Each finger of a prosthetic hand has its own worm drive at the knuckle. Design the case that holds it. Datum: centre of the knuckle axle; x along the axle, y to the back of the hand, z to the fingertip.

- Bronze bushes, 11 mm, carry the axle at x = 4.6 to 6.3 mm on each side. The wheel, 17.1 mm, enters from +x; an 18.2 mm lid with two ears closes that side.
- Worm, 9.4 mm, along z at y = 11.7. Top bush 7 mm, from z = 5 to 8. Below, a 12.2 mm ring carries worm and motor; two 2 mm cross pins at x = ±5.8, z = -11 hold it.
- The finger's cheeks stand 13 mm apart, with a 22 mm round room. It stops on the case at 12° and 102° from upright.
- A 2 mm link pin at y = 1.2, z = 11.6.
- Chassis plate from y = -0.3 to 3.7, with its top edge at z = -13.2; the case swings 2° on a 4 mm shoulder screw at z = -17.
- Behind the motor, at z = -32 to -40 depending on the finger, a rib of the back cover, faced with 1.6 mm of rubber, takes a push on the finger's back.
- A 0.5 mm sensor lead passes the case at x = -6, y = 9.5.
- Overload: 4 N m at the axle, 520 N along the worm.
- Light; 600 a year.

Two crossing stepped bores, a stop lug, link ears and a slot for the chassis meet in a case that must be light. Milling it from solid takes many set-ups, and a mould needs cores from several sides for only 600 pieces. I sinter it in PA12 and then bore, mill and ream the seats that set the gear mesh.

The barrel is 21 mm across and 12.6 mm wide, so it clears the finger by 0.2 mm on each side. In a grip the worm's thrust goes through the ring into the two steel pins, each in a boss 10 mm long, and not into a thread in nylon.

A lug of 11.4 × 4.8 mm lies in front of the chassis and the motor's neck behind it, in a slot 4.2 mm wide with 1.5 mm corners. The lug is the weak place, so a gusset and a bridge as wide as the neck, 14.6 mm, tie it to the barrel. That is not enough for a push on the finger's back: 4 N m would bend the lug alone with about 100 MPa, twice what PA12 bears. The motor must then rest on the rubber behind it, with 150 to 220 N, and the slot's 0.2 mm of play lets it sink in by only 0.3 mm on the little finger, and 0.45 mm on the middle one, before the lug bears too. What the rubber doesn't carry by then, which depends on its hardness, bends the lug. So don't load a finger while the back cover is off, and try the 4 N m first on the little finger, where the lever is shortest. The screw's head is sunk and leaves 3.3 mm of nylon under it.

The part in CadQuery (millimetres):

```python
"""Knuckle housing."""

import cadquery as cq
from math import cos, hypot, radians, sin

BOND = 0.04  # play of a bonded seat
MODULE = 0.7
TEETH = 22
WORM_PITCH_D = 8
WORM_D = WORM_PITCH_D + 2 * MODULE
WORM_Y = (MODULE * TEETH + WORM_PITCH_D) / 2
WORM_TOP, WORM_FOOT = 5, -5.5  # shoulders for the top bush and the thrust bearing
TOP_BUSH, THRUST_BEARING, AXLE_BUSH = (4, 7, 3), (5, 10, 4), (7.2, 11, 1.7)
BUSH_FLANGE = (12.6, 0.5)
RING_D = 12.2
RING_SEAT_TOP = -7.7
CROSS_PIN_D, CROSS_PIN_L, CROSS_PIN_X, CROSS_PIN_Y, CROSS_PIN_Z, CROSS_BOSS_D = 2, 10, 5.8, 7.2, -11, 4.2  # two pins take the ring's thrust and torque
CROSS_PIN_FLOOR, PUNCH_D, PUNCH_Z = CROSS_PIN_Y - 0.2, 1.1, CROSS_PIN_Z + 0.4  # a punch drives them out from the front
GEAR_ROOM_HALF = 4.6
GEAR_ROOM_D = 17.4
LID_D = 18.2
LID_EAR_D = 4
LID_EAR_PLAY = 0.2
LID_CORNER = 1.1
LID_SCREW_R = 10.7
LID_SCREW_TURN = 52
LID_PILOT = 1.3
LID_PILOT_DEPTH = 6.7
LID_SCREWS = [(side * LID_SCREW_R * cos(radians(LID_SCREW_TURN)), side * LID_SCREW_R * sin(radians(LID_SCREW_TURN))) for side in (-1, 1)]
NECK_HALF, NECK_Z, NECK_BEVEL = 7.3, (-25.5, RING_SEAT_TOP + 2.3), 0.9
BARREL_R = 10.5
BARREL_HALF = 6.3
KNUCKLE_Y = -12
OPEN, KNUCKLE_RANGE, FRONT_EDGE = 12, 90, 10.6  # the segment's back stops on the housing's top, its front edge on a lug
SPREAD_Z = -17
LUG_R = 5.7
LUG_BORE = 4
LUG_Y = (-5.2, -0.4)
LUG_HEAD_SEAT = 6.4
LUG_HEAD_Y = -3.7
LUG_SECTION = [(side * x, y) for side in (-1, 1) for x, y in [(LUG_R, 6), (LUG_R, -2.7), (2.5, LUG_Y[0])][::side]]
SLOT_TOP, SLOT_CORNER, GUSSET_Z, GUSSET_WAY = -12, 1.5, -13.6, (0, -0.35, 1)
BRIDGE = [(-2.7, -13.2), (8, -13.2), (8, -7), (5, -7), (-2.7, -9.5)]  # as wide as the neck, over the slot
ANCHOR_R = 11.7
ANCHOR_ANGLE = -6
LINK_SLOT = 3.6
LINK_PIN_D = 2
FINGER_HALF = 8.9
CHASSIS_BACK = -8.3
NECK_FRONT = CHASSIS_BACK - KNUCKLE_Y + 0.1


def flexed(radius, angle):
    """(y, z) of a point that leans toward the palm by an angle from upright."""
    return -radius * sin(radians(angle)), radius * cos(radians(angle))


ANCHOR = flexed(ANCHOR_R, ANCHOR_ANGLE)


def profile(plane, corners, origin=(0, 0, 0)):
    """A polygon on a plane; a third number rounds that corner."""
    flat = [c[:2] for c in corners]
    sketch = cq.Sketch().polygon(flat + flat[:1])
    for corner in corners:
        if len(corner) > 2:
            nearest = cq.selectors.NearestToPointSelector((corner[0], corner[1], 0))
            sketch = sketch.reset().vertices(nearest).fillet(corner[2])
    return cq.Workplane(plane, origin=origin).placeSketch(sketch.reset())


def cross_pair(d, y, z, length):
    """Two cylinders at the cross pins, from y toward the back."""
    return (
        cq.Workplane("XZ", origin=(0, y, 0))
        .pushPoints([(-CROSS_PIN_X, z), (CROSS_PIN_X, z)])
        .circle(d / 2)
        .extrude(-length)
    )


def gearcase(edge):
    """Barrel, worm case and motor neck as one blank."""
    back, rear = WORM_Y + BARREL_HALF, WORM_Y + NECK_HALF
    neck = (
        profile("XY", [(-NECK_HALF, NECK_FRONT, 4), (NECK_HALF, NECK_FRONT, 4), (NECK_HALF, rear, 7.2), (-NECK_HALF, rear, 7.2)], (0, 0, NECK_Z[0]))
        .extrude(NECK_Z[1] - NECK_Z[0])
        .faces(">Z").edges().chamfer(NECK_BEVEL)
    )
    barrel = (
        cq.Workplane("YZ")
        .moveTo(0, -BARREL_R)
        .lineTo(back - 2, -BARREL_R)
        .tangentArcPoint((back, 2 - BARREL_R), relative=False)
        .lineTo(back, BARREL_R - 6.5)
        .tangentArcPoint((back - 6.5, BARREL_R), relative=False)
        .lineTo(0, BARREL_R)
        .threePointArc((-BARREL_R, 0), (0, -BARREL_R))
        .close()
        .extrude(BARREL_HALF, both=True)
        .faces("<X or >X").edges().fillet(edge)
    )
    plan = profile("XY", [(-6.6, -12), (6.6, -12), (6.6, back + 0.2, 6), (-6.6, back + 0.2, 6)]).extrude(12, both=True)
    lid_ear = (
        cq.Workplane("YZ", origin=(GEAR_ROOM_HALF, 0, 0))
        .pushPoints(LID_SCREWS[:1])
        .circle(LID_EAR_D / 2)
        .extrude(-LID_PILOT_DEPTH)
    )
    return (
        barrel.intersect(plan)
        .union(neck)
        .union(lid_ear)
        .union(cross_pair(CROSS_BOSS_D, CROSS_PIN_Y, CROSS_PIN_Z, CROSS_PIN_L))
    )


def lid_seat():
    """A disc with two ears."""
    ear_d = LID_EAR_D + LID_EAR_PLAY
    plane = cq.Workplane("YZ", origin=(GEAR_ROOM_HALF, 0, 0))
    ears = plane.slot2D(2 * LID_SCREW_R + ear_d, ear_d, LID_SCREW_TURN).extrude(4)
    return (
        cq.Workplane("YZ", origin=(GEAR_ROOM_HALF, 0, 0))
        .circle(LID_D / 2)
        .extrude(4)
        .union(ears)
        .edges("|X")
        .filter(lambda e: hypot(e.Center().y, e.Center().z) < LID_SCREW_R - 1 and abs(e.Center().z) > 1)
        .fillet(LID_CORNER)
    )


def cut_gear_rooms(body, mouth=NECK_Z[0]):
    """Stepped bores for wheel and worm, each with its shoulders, the worm's with a lead-in, and the holes of the cross pins."""
    top = WORM_TOP + TOP_BUSH[2]
    axle_r, flange_r, top_r, seat = ((d + BOND) / 2 for d in (AXLE_BUSH[1], BUSH_FLANGE[0], TOP_BUSH[1], RING_D))
    foot_r = THRUST_BEARING[1] / 2 + 0.2
    wheel = [(-BARREL_HALF - 0.1, 0), (-BARREL_HALF - 0.1, axle_r), (-GEAR_ROOM_HALF - BUSH_FLANGE[1], axle_r),
             (-GEAR_ROOM_HALF - BUSH_FLANGE[1], flange_r), (-GEAR_ROOM_HALF, flange_r),
             (-GEAR_ROOM_HALF, GEAR_ROOM_D / 2), (BARREL_HALF, GEAR_ROOM_D / 2), (BARREL_HALF, 0)]
    worm = [(0, top + 0.4), (2.2, top + 0.4), (2.2, top), (top_r, top), (top_r, WORM_TOP), (WORM_D / 2 + 0.2, WORM_TOP - 0.8),
            (WORM_D / 2 + 0.2, WORM_FOOT + 0.5), (foot_r, WORM_FOOT + 0.2), (foot_r, RING_SEAT_TOP), (seat, RING_SEAT_TOP), (seat, mouth + 0.3), (seat + 0.3, mouth), (0, mouth)]
    pilots = (
        cq.Workplane("YZ", origin=(BARREL_HALF, 0, 0))
        .pushPoints(LID_SCREWS)
        .circle(LID_PILOT / 2)
        .extrude(-LID_PILOT_DEPTH)
    )
    return (
        body
        .cut(cq.Workplane("XY").polyline(wheel).close().revolve(360, (0, 0, 0), (1, 0, 0)))
        .cut(lid_seat())
        .cut(pilots)
        .cut(cq.Workplane("XZ", origin=(0, WORM_Y, 0)).polyline(worm).close().revolve(360, (0, 0, 0), (0, 1, 0)))
        .cut(cross_pair(CROSS_PIN_D, CROSS_PIN_FLOOR, CROSS_PIN_Z, 14))
    )


part = gearcase(0.7)

# lug on which the closed finger stops
stop = (
    profile("YZ", [(0, 9.5), (-3, FRONT_EDGE, 3), (-7.4, FRONT_EDGE, 0.3), (-8.2, 4)])
    .extrude(5.4, both=True)
    .rotate((0, 0, 0), (1, 0, 0), OPEN + KNUCKLE_RANGE)
)
part = part.union(stop)

# ears of the link's anchor
ear = [(ANCHOR[0] - 4.4, 8.6), (ANCHOR[0] + 5, 8.6), (ANCHOR[0] + 1.5, ANCHOR[1] + 2.5, 2.4), (ANCHOR[0] - 1.5, ANCHOR[1] + 2.5, 2.4)]
link_slot = [(-10, 4.4), (-3.1, 9.3, 9), (3.4, 9.3), (6.5, 11), (6.5, 16), (-10, 16)]
part = (
    part.union(profile("YZ", ear).extrude(3.9, both=True))
    .cut(profile("YZ", link_slot).extrude(LINK_SLOT / 2, both=True))
    .cut(cq.Workplane("YZ").pushPoints([ANCHOR]).circle(LINK_PIN_D / 2).extrude(5, both=True))
)

# lug with gusset and bridge, and the slot for the chassis
lug = (
    cq.Workplane("XZ", origin=(0, 0, GUSSET_Z))
    .slot2D(2 * (GUSSET_Z - SPREAD_Z) + 2 * LUG_R, 2 * LUG_R, 90)
    .extrude(10, both=True)
    .intersect(cq.Workplane("XY", origin=(0, 0, GUSSET_Z)).polyline(LUG_SECTION).close().extrude(-12))
)
gusset = cq.Solid.extrudeLinear(
    cq.Wire.makePolygon([cq.Vector(x, y, GUSSET_Z) for x, y in LUG_SECTION], close=True),
    [],
    cq.Vector(*GUSSET_WAY).normalized() * 7,
)
chassis_slot = [(LUG_Y[1], NECK_Z[0] - 2, SLOT_CORNER), (NECK_FRONT, NECK_Z[0] - 2, SLOT_CORNER), (NECK_FRONT, SLOT_TOP, SLOT_CORNER), (LUG_Y[1], SLOT_TOP, SLOT_CORNER)]
part = (
    part.union(lug)
    .union(cq.Workplane(obj=gusset))
    .union(profile("YZ", BRIDGE).extrude(NECK_HALF, both=True))
    .cut(profile("YZ", chassis_slot).extrude(FINGER_HALF, both=True))
)

# the holes for the cross pins' punch, carried on through the bridge
part = part.cut(cross_pair(PUNCH_D, CROSS_PIN_FLOOR, PUNCH_Z, -11.3))

part = (
    part.copyWorkplane(cq.Workplane("XZ", origin=(0, LUG_Y[0] - 1, SPREAD_Z)))
    .pushPoints([(0, 0)])
    .cboreHole(LUG_BORE, LUG_HEAD_SEAT, LUG_HEAD_Y - LUG_Y[0] + 1, LUG_Y[1] - LUG_Y[0] + 2)
)

# recess in which the sensor lead swings
recess_origin = (-BARREL_HALF + 0.6, 0, 0)
recess = (
    profile("YZ", [(0, 0), (-10, 7), (-10, 12), (12, 12), (12, -4.8, 2), (3.4, -4.8)], recess_origin)
    .extrude(-2)
    .cut(cq.Workplane("YZ", origin=recess_origin).circle(6.6).extrude(-2))
)
part = part.cut(recess)

result = cut_gear_rooms(part)
```
